This folding arm carries one rotor drive of a 107 g quadcopter. Datum: rotor axis at the arm's top face; x outward, y toward the tail, z up.

Fold axis: from (-73.1, 4.1, -11.7), leaning 6 degrees toward (0.48, -0.87). The shells' pins point at each other from faces 16.3 mm apart: the lower is 4 mm wide and 2 long, the upper 4.2 and 4, both tapering 7 degrees a side. A sprung finger 2.2 mm wide, 4.05 mm from the axis toward (-0.87, -0.48) of the open arm, must hold the arm open and folded 113 degrees back.

Motor: 7 x 20 mm, axis at z -5.6, front at x -10; it gets warm. Its two 0.8 mm leads leave through the upper pin's bore. A bearing cap fills a 14 mm hole over a 15.1 mm gear. From below, a base is screwed on at (-10.3, ±6.95), whose skirt closes the gear housing's outer end up to z -6.5, 62 degrees to each side of the x axis, and a cover at x -47 closes x -56.5 to -31.8.

Load: 5 N upward at the rotor. 200,000 a year.

Everything goes in from below, so the arm is a channel open downward, 11 mm wide and 10.8 mm high, moulded in ABS with 1.1 mm walls. It widens to an 18 mm pod round the gear.

The neck beside the hinge is only 6.5 mm high, so its walls are doubled to 2.2 mm. There 5 N x 67 mm over a section modulus of about 37 mm³ gives 9 MPa, against some 40 MPa at yield.

The knuckle's two bores taper like the pins. As 7 degrees of taper exceeds the 6 degrees of lean, they draw straight. A 1.2 mm slit on the neck's side leads the wires to the fold axis, where folding only twists them. Of two 1.6 mm bumps, one sits just past the finger at each end of travel and holds the arm there.

Two saddles grip the motor from above, a rib stops its tail, and six 1.8 mm holes over it let out heat.

CAD program (build123d, mm):

```python
"""Front arm left."""

import math
from functools import cache
from build123d import *

WALL = 1.1
DRAFT = 1
SHUT_OFF = 3.5  # lean of the steps and notches in a rim, where the mould's halves shut on each other
CORNER_R, ROOT_R = WALL / 2, 0.3  # inside corners between walls, and the roots of ribs and bosses
PILOT = 1.1
BOSS = 3.2
ROTOR = {"front": (80, -62, 40.3), "rear": (77, 63, 25.6)}  # rotor axis, at the arm's top face
SWEEP = {"front": -29, "rear": 30.5}  # direction of the open arm
PIVOT = {"front": (18, -23, 28.6), "rear": (21.5, 25, 18.5)}  # fold axis, at the knuckle's lower face
PIVOT_LEAN = 6  # the fold axes lean forward, so that the rear rotors dip under the front arms
FOLD = {"front": 113, "rear": -116}
KNUCKLE_D, KNUCKLE_H, HINGE_H = 8.8, {"front": 7.8, "rear": 6.2}, {"front": 16, "rear": 10.5}
PIN_D, PIN_L = (4, 4.2), (2, 4)  # lower and upper; the long one keeps the arm upright while the shells are open
PIN_TAPER = 7
PIN_PLAY = 0.2
END_PLAY = 0.15
TURRET_D = 6.2
BUMP_D, BUMP_R, BUMP_ASIDE = 1.6, 4.3, 17.5
WIRE_WAY = 1.1
WIRE_SLIT = (6, 3.6)
WAIST_H = 4.6
ARM_W = {"front": 11, "rear": 9.1}
ARM_H, POD_D = 10.8, 18.1
ARM_TOP = {"front": [(-57, 0), (-58.5, -2.5), (-63, -4.3)], "rear": [(-48, 0), (-50, -1.3)]}
ARM_BOTTOM = {"front": [(-57, -ARM_H)], "rear": [(-43, -ARM_H), (-46.5, -6.7)]}
ARM_BEND = {"front": (-57.5, -62), "rear": (-59, -62)}  # where the front and the rear flank turn to the knuckle
VENT_X, VENT_Y, VENT_D = (-12, -16.7, -21.4), {"front": 2.4, "rear": 1.8}, 1.8
EAR_X = -10.3
EAR_OUT = 1.45
EAR_D = 4.4
EAR_Z = -8.3
EAR_BOSS_Z = -2.6
SKIRT_Z = -6.5
SKIRT_ANGLE = 62
GUARD_RIB = (42, 2.4, -2.6)
BASE_Z, BASE_END = -11.8, -31.6
COVER_END, COVER_SCREW = {"front": -56.5, "rear": -42.8}, {"front": -47, "rear": -37}
COVER_SEAT = -8.6
CAP_D, BEAD_D, BEAD_H = 14, 16, 0.8
MOTOR_D = 7
MOTOR_L = 20
MOTOR_X, MOTOR_Z, SADDLE_X = -10, -5.6, (-14.35, -27.8)
CRUSH = 0.09
SIDES = (1, -1)
CUT, KEEP = Mode.SUBTRACT, Mode.INTERSECT


def lean(height, draft=DRAFT):
    return height * math.tan(math.radians(draft))


def polar(r, angle):
    return r * math.cos(math.radians(angle)), r * math.sin(math.radians(angle))


def both(*shapes, about=Plane.YZ):
    return [s for shape in shapes for s in (shape, shape.mirror(about))]


def plan(points, inset=0, r=0):
    with BuildSketch() as sketch:
        turn = sum(a[0] * b[1] - a[1] * b[0] for a, b in zip(points, [*points[1:], points[0]]))
        Polygon(*(points if turn > 0 else points[::-1]), align=None)
        if inset:
            offset(amount=-inset, kind=Kind.INTERSECTION)
        if r:
            fillet(sketch.vertices(), r)
    return sketch.face()


def oblong(x0, x1, y0, y1, inset=0, r=0):
    return plan([(x0 + inset, y0 + inset), (x1 - inset, y0 + inset), (x1 - inset, y1 - inset), (x0 + inset, y1 - inset)], r=r)


def tapered(face, z0, z1, draft=DRAFT):
    """The face at height z0, leaning in on its way to z1."""
    solid = Solid.extrude(Pos(0, 0, z0) * face, (0, 0, z1 - z0))
    walls = [f for f in solid.faces() if abs(f.normal_at().Z) < 0.5]
    return solid.draft(walls, Plane((0, 0, z0), z_dir=(0, 0, z1 - z0)), draft) if draft else solid


def rib(x0, x1, y0, y1, z0, z1, draft=0.6):
    return tapered(oblong(x0, x1, y0, y1), z0, z1, draft)


def peg(x, y, z0, z1, d, draft=0.6):
    """A round boss or core pin: diameter d at z0, narrowing toward z1."""
    at, h = Plane((x, y, z0), x_dir=(1, 0, 0), z_dir=(0, 0, z1 - z0)), abs(z1 - z0)
    return Solid.make_cone(d / 2, d / 2 - lean(h, draft), h, at) if draft else Solid.make_cylinder(d / 2, h, at)


def footed(solid, point, normal=(0, 0, 1)):
    """A rib or boss with its root rounded into a patch of the flat wall that it stands on."""
    wall = Plane(point, z_dir=normal).location
    upright = wall.inverse() * solid
    box, more = upright.bounding_box(), ROOT_R + 0.1
    joined = upright + rib(box.min.X - more, box.max.X + more, box.min.Y - more, box.max.Y + more, 0, -WALL / 3, 0)
    face = joined.faces().filter_by(Plane.XY).filter_by_position(Axis.Z, -0.01, 0.01)[0]
    return wall * joined.fillet(ROOT_R, [e for e in face.inner_wires()[0].edges() if e.length > 2])


def pilot(x, y, z0, z1, d=PILOT, draft=0):
    """A hole with a lead-in, entered at z0."""
    return [peg(x, y, z0, z1, d, draft), peg(x, y, z0, z0 + math.copysign(0.3, z1 - z0), d + 0.4, 40)]


def along_y(points, y0=-30, y1=30):
    """An outline in x and z, drawn along y."""
    return Solid.extrude(Plane.XZ.offset(-y0) * plan(points), (0, y1 - y0, 0))


def turned(points, angle=360):
    """An outline in radius and z, revolved evenly about +x."""
    return Rot(0, 0, -angle / 2) * Solid.revolve(Plane.XZ * plan(points), angle, Axis.Z)


def hinge(kind):
    y, z = polar(1, 90 + PIVOT_LEAN)
    return Plane(PIVOT[kind], x_dir=(1, 0, 0), z_dir=(0, y, z))


def arm_place(kind, side=1):
    x, y, z = ROTOR[kind]
    return Location((side * x, y, z), (0, 0, SWEEP[kind] if side > 0 else 180 - SWEEP[kind]))


def knuckle_top(kind):
    """The fold axis where the detent works."""
    return hinge(kind).from_local_coords((0, 0, KNUCKLE_H[kind] - 1.2))


def in_arm(kind, point):
    return (arm_place(kind).inverse() * Pos(point)).position


def arm_plan(kind, inset=0):
    half, k, r = ARM_W[kind] / 2 + lean(ARM_H), in_arm(kind, knuckle_top(kind)), KNUCKLE_D / 2 - 0.25
    flanks = []
    for side, x in zip((-1, 1), ARM_BEND[kind]):
        to = math.atan2(side * half - k.Y, x - k.X) + side * math.acos(r / math.hypot(x - k.X, side * half - k.Y))
        flanks.append([(-4, side * half), (x, side * half), (k.X + r * math.cos(to), k.Y + r * math.sin(to))])
    return plan(flanks[0] + flanks[1][::-1], inset)


def arm_side(kind, inset=0):
    top, bottom = ARM_TOP[kind], ARM_BOTTOM[kind]
    roof = [(x + inset, z - inset) for x, z in [(15, 0), *top, (-90, top[-1][1])]]
    return along_y(roof + ([(-90, -20), (15, -20)] if inset else [(-90, bottom[-1][1]), *bottom[::-1], (15, -ARM_H)]))


def bump_angles(kind):
    """The bumps that hold a left arm open and folded: each lies just past the finger, on its way to the stop."""
    aside = math.copysign(BUMP_ASIDE, FOLD[kind])
    return 180 - aside, 180 - FOLD[kind] + aside


@cache
def arm_skin(kind, inset=0):
    """A left arm as one solid; with an inset, the room in it."""
    k, foot, more = in_arm(kind, knuckle_top(kind)), -ARM_H - inset, inset - lean(inset)
    with BuildPart() as skin:
        add(tapered(arm_plan(kind, more), foot, 0))
        if inset:
            add(peg(k.X, k.Y, -20, 1, 2 * WIRE_SLIT[0], -0.6), mode=CUT)
        else:
            fillet([e for e in skin.faces().sort_by(Axis.Z)[-1].edges() if e.length > 30], 0.6)
            add(peg(k.X, k.Y, -ARM_H, 0, KNUCKLE_D, DRAFT))
            for angle in bump_angles(kind):
                x, y = polar(BUMP_R, angle - SWEEP[kind])
                add(peg(k.X + x, k.Y + y, -ARM_H, k.Z + lean(polar(BUMP_R, angle)[1], PIVOT_LEAN), BUMP_D))
        add(peg(0, 0, foot, 0, POD_D + 2 * lean(ARM_H) - 2 * more, DRAFT))
        add(arm_side(kind, inset), mode=KEEP)
    return skin.part


def arm_room(kind):
    """The neck, inboard of the wire cover, has walls twice as thick."""
    with BuildPart() as rooms:
        for room in (arm_skin(kind, WALL) & rib(COVER_END[kind] - 0.25, 20, -20, 20, -ARM_H - 2, 1), arm_skin(kind, 2 * WALL)):
            along_roof = [e for e in room.edges().filter_by(GeomType.LINE) if e.center().Z > -ARM_H and abs((e % 0).X) > 0.4]
            add(room.fillet(CORNER_R, along_roof))
    return rooms.part


def ear_y(kind):
    return ARM_W[kind] / 2 + EAR_OUT


def ear_notches(kind):
    return both(tapered(oblong(EAR_X - EAR_D / 2 - 0.1, EAR_X + EAR_D / 2 + 0.1, ear_y(kind) - 3.5, ear_y(kind) + 3, r=0.5), EAR_Z, -ARM_H - 1, -SHUT_OFF), about=Plane.XZ)


def skirt_sector(angle):
    """The pod's outer end under the skirt's top edge, so many degrees to each side; its ends lean."""
    return tapered(plan([(0, 0), polar(25, -angle), (30, 0), polar(25, angle)]), SKIRT_Z + 0.05, BASE_Z - 1, -SHUT_OFF)


def skirt_notch():
    return skirt_sector(SKIRT_ANGLE + 1)


def vents(kind):
    return [peg(x, side * VENT_Y[kind], 1, -WALL - 0.05, VENT_D, 0) for x in VENT_X for side in SIDES]


def knuckle_bores(kind):
    """The lower and the upper pin's bore, each with a lead-in; they meet in a waist that passes a crimped contact."""
    at, h, bores = arm_place(kind).inverse() * hinge(kind).location, HINGE_H[kind], []
    for d, face, way, deep in zip(PIN_D, (0, h), (1, -1), (WAIST_H, PIN_L[1] + 1.7)):
        mouth = d + PIN_PLAY + 2 * lean(0.5, PIN_TAPER)
        bores.append(at * (peg(0, 0, face - way * (0.5 + END_PLAY), face + way * deep, mouth, PIN_TAPER) + peg(0, 0, face - way * 0.1, face + way * 0.5, d + PIN_PLAY + 0.7, 45)))
    top, waist = ((at * Pos(0, 0, z)).position for z in (h - PIN_L[1] - 1, WAIST_H - 0.4))
    return bores[0], bores[1] + peg(top.X, top.Y, top.Z, waist.Z, 3)


def neck_place(kind):
    """On the fold axis at the roof of the knuckle's slit, with +x along the neck."""
    k = in_arm(kind, hinge(kind).from_local_coords((0, 0, WIRE_SLIT[1])))
    return Location(k, (0, 0, math.degrees(math.atan2(-k.Y, sum(ARM_BEND[kind]) / 2 - k.X))))


def wire_way(kind):
    """The slit lies on the neck's side of the lower bore, which lift and landing leave unloaded; its roof rises into the bore."""
    reach, half = WIRE_SLIT[0] + 0.6, WIRE_WAY / 2 + 0.05
    return neck_place(kind) * (along_y([(0.5, -6), (reach, -6), (reach, 0), (2.9, 0), (2, 0.25), (0.5, 1.2)], -1, 1) & rib(0, reach + 1, -half, half, -6, 2))


def motor_bed(d):
    return Plane((MOTOR_X, 0, MOTOR_Z), z_dir=(-1, 0, 0)).location * peg(0, 0, 0, MOTOR_L + 0.1, d, 0)


@cache
def make_arm(kind):
    """A left arm, built about its rotor axis."""
    half, (angle, wide, top) = ARM_W[kind] / 2 - 0.4, GUARD_RIB
    with BuildPart() as inside:  # motor saddles and stop, the cover's boss and rests
        add([rib(x - 0.6, x + 0.6, -half, half, -0.5, MOTOR_Z) for x in SADDLE_X])
        add(motor_bed(MOTOR_D - CRUSH), mode=CUT)
        add(rib(MOTOR_X - MOTOR_L - WALL - 0.1, MOTOR_X - MOTOR_L - 0.1, -half, half, -0.5, MOTOR_Z + 2.5))
        add(footed(peg(COVER_SCREW[kind], 0, -0.5, COVER_SEAT, BOSS + 0.1), (0, 0, -WALL), (0, 0, -1)))
        add(both(rib(BASE_END - 3.2, BASE_END - 2, half - 1.3, half, -0.5, WALL - ARM_H), about=Plane.XZ))
    with BuildPart() as arm:
        add(arm_skin(kind))
        add(turned([(CAP_D / 2, -0.2), (BEAD_D / 2, -0.2), (BEAD_D / 2 - 0.05, BEAD_H - 0.3), (BEAD_D / 2 - 0.35, BEAD_H), (CAP_D / 2, BEAD_H)]))
        add(both(Rot(0, 0, angle) * tapered(oblong(POD_D / 2 - 0.5, POD_D / 2 + 0.9, -wide / 2, wide / 2, r=0.4), SKIRT_Z - 0.5, top, 2), about=Plane.XZ))
        for side in SIDES:
            add([peg(EAR_X, side * ear_y(kind), EAR_Z, EAR_BOSS_Z, BOSS), rib(EAR_X - 1.2, EAR_X + 1.2, *sorted((side * half, side * ear_y(kind))), EAR_Z, EAR_BOSS_Z + 0.4)])
        add([arm_room(kind), skirt_notch(), *ear_notches(kind), *vents(kind), peg(0, 0, -2, 2, CAP_D, 0)], mode=CUT)
        add(inside.part)
        add([arm_place(kind).inverse() * hinge(kind).location * peg(0, 0, face, foot, TURRET_D, -PIN_TAPER) for face, foot in ((0, 1.6), (HINGE_H[kind], KNUCKLE_H[kind] - 1))])
        for hole in (*knuckle_bores(kind), wire_way(kind)):
            add(hole, mode=CUT)
        add([*pilot(COVER_SCREW[kind], 0, COVER_SEAT, -2), *both(*pilot(EAR_X, ear_y(kind), EAR_Z, EAR_BOSS_Z - 0.9), about=Plane.XZ)], mode=CUT)
    return arm.part


result = make_arm('front')
```
